- One of two upright side plates that hold a tilting camera at the nose of a racing quadcopter.
- Datum: x aft from the craft's centre, z up from the deck's top face.
- Deck: 1.5 thick, front edge at x -27.5. Roof: underside at z 20, 1.5 thick, front edge at x -25.7. Standoffs 20 long hold them apart.
- Both have a slot 4.1 x 1.6 with round ends, centred on x -21.7, to locate this part.
- Camera: M2 pivot screw at (-41.8, 11.6), tightened to hold the tilt.
- Cross bar ahead of the lens: M2 screw at (-52.4, 7.4).
- A bundle of thin leads crosses this part's plane near x -25, z 10, and two motor leads 1.8 thick cross it near x -19 and -22, z 7.5. The mount must come out forwards with the leads in place.
- Some pilots add a strap round the camera.
- Load: 10 N from ahead at the cross bar.
- How many: 3,000 a year.

The slots allow a plate 1.5 mm thick, so I rout the cheek from phenolic sheet of that thickness.

A tab 3 mm long at top and bottom locates it. The shoulders between them are 20.1 mm apart, 0.1 mm more than the standoffs, so tightening the roof clamps the cheek and it can't rattle. Small round reliefs in the shoulder corners let the plates seat fully.

The rear is cut open from z 3.5 to 12. The cheek can be lifted until its tab leaves the deck, then drawn forwards while the leads pass out through the gap. An 11.4 mm window runs into that opening.

The push from ahead is light: the lower tab's share, 6.3 N, shears its root at about 1.5 MPa.

A notch above and a hook below take the camera strap. There is also a second M2 hole 4.4 mm below the pivot, and a 1.2 mm eye.

CAD program (CadQuery, mm):

```python
"""Camera cheek. Lies flat: its x and y are the craft's x and z, but y is 22 at the deck's top face, where the brief's z is 0."""

import math
import cadquery as cq

POST_SQUARE = 45
PLATE_T = 1.5
TOP_EAR_D = 6.4
M2_HOLE = 2.1
ARM_T = 6
POST_L = 20
Z_LOWER = 13
Z_ARM = Z_LOWER + PLATE_T
Z_CENTRE = Z_ARM + ARM_T
Z_DECK = Z_CENTRE + PLATE_T
Z_TOP = Z_DECK + POST_L
Z_ROOF = Z_TOP + PLATE_T
PIVOT, PIVOT_BOSS_D, SPARE_HOLE = (-41.8, 33.6), 5.4, (-41.8, 29.2)
GUARD = (-52.4, 29.4)
CHEEK_WINDOW, CHEEK_WINDOW_D = (-30.7, 33), 11.4
GATE_FLOOR, GATE_ROOF, GATE_KNEE = 25.5, 34, -26.5  # passes under the leads while the tab is lifted out of its slot
PINCH = 0.05  # each shoulder stands so much beyond the standoffs' ends, and the plates clamp the cheek
CHEEK_EYE, CHEEK_EYE_D = (-51.7, 32.5), 1.2
TAB_X = -21.7
TAB_L = 3
TAB_PLAY = 0.1
DOGBONE_D = 1.1


def outline(corners):
    """A plate with a polygon through (u, v) or (u, v, corner radius)."""
    plate = cq.Workplane("XY").polyline([c[:2] for c in corners]).close().extrude(PLATE_T)
    for u, v, radius in (c for c in corners if len(c) == 3):
        corner = cq.selectors.NearestToPointSelector((u, v, PLATE_T / 2))
        plate = plate.edges("|Z").edges(corner).fillet(radius)
    return plate


fore, aft = TAB_X - TAB_L / 2, TAB_X + TAB_L / 2
step, sole, shoulder = -(POST_SQUARE + TOP_EAR_D) / 2 - 2 * TAB_PLAY, Z_DECK - PINCH, Z_TOP + PINCH
gate = outline([(CHEEK_WINDOW[0], CHEEK_WINDOW[1] - CHEEK_WINDOW_D / 2), (GATE_KNEE, GATE_FLOOR, 3), (aft + 1, GATE_FLOOR),
                (aft + 1, GATE_ROOF), (CHEEK_WINDOW[0], GATE_ROOF)])
body = outline([
    (aft, Z_CENTRE), (aft, Z_ROOF), (fore, Z_ROOF), (fore, shoulder), (step, shoulder), (step, Z_ROOF),
    (-31.3, Z_ROOF, 0.6), (-32.7, 41.7, 0.7), (-33.9, 43, 0.6), (-36.3, 43, 1.5),  # notch for a camera strap
    (-41.4, 34.8), (-53.6, 34.8, 2.5), (-57.2, 29, 4), (-54.2, 25, 4),
    (-50.2, 21, 1), (-48.4, 22.6, 1), (-51.3, 25.5, 0.7), (-49.3, 27.4, 0.7), (-46, 24, 3),  # hook for the same strap
    (-34, 24, 8), (-29, sole, 4), (fore, sole), (fore, Z_CENTRE)])
bite = DOGBONE_D / 2 / math.sqrt(2) - 0.02
dogbones = [(fore - bite, shoulder + bite), (step + bite, shoulder + bite), (fore - bite, sole - bite)]


def discs(points, diameter):
    """Round plugs as thick as the plate."""
    return cq.Workplane("XY").pushPoints(points).circle(diameter / 2).extrude(PLATE_T)


cheek = (
    body
    .union(discs([PIVOT], PIVOT_BOSS_D))
    .cut(discs([CHEEK_WINDOW], CHEEK_WINDOW_D))
    .cut(gate)
    .cut(discs(dogbones, DOGBONE_D))
    .cut(discs([PIVOT, GUARD, SPARE_HOLE], M2_HOLE))
    .cut(discs([CHEEK_EYE], CHEEK_EYE_D))
)

result = cheek
```
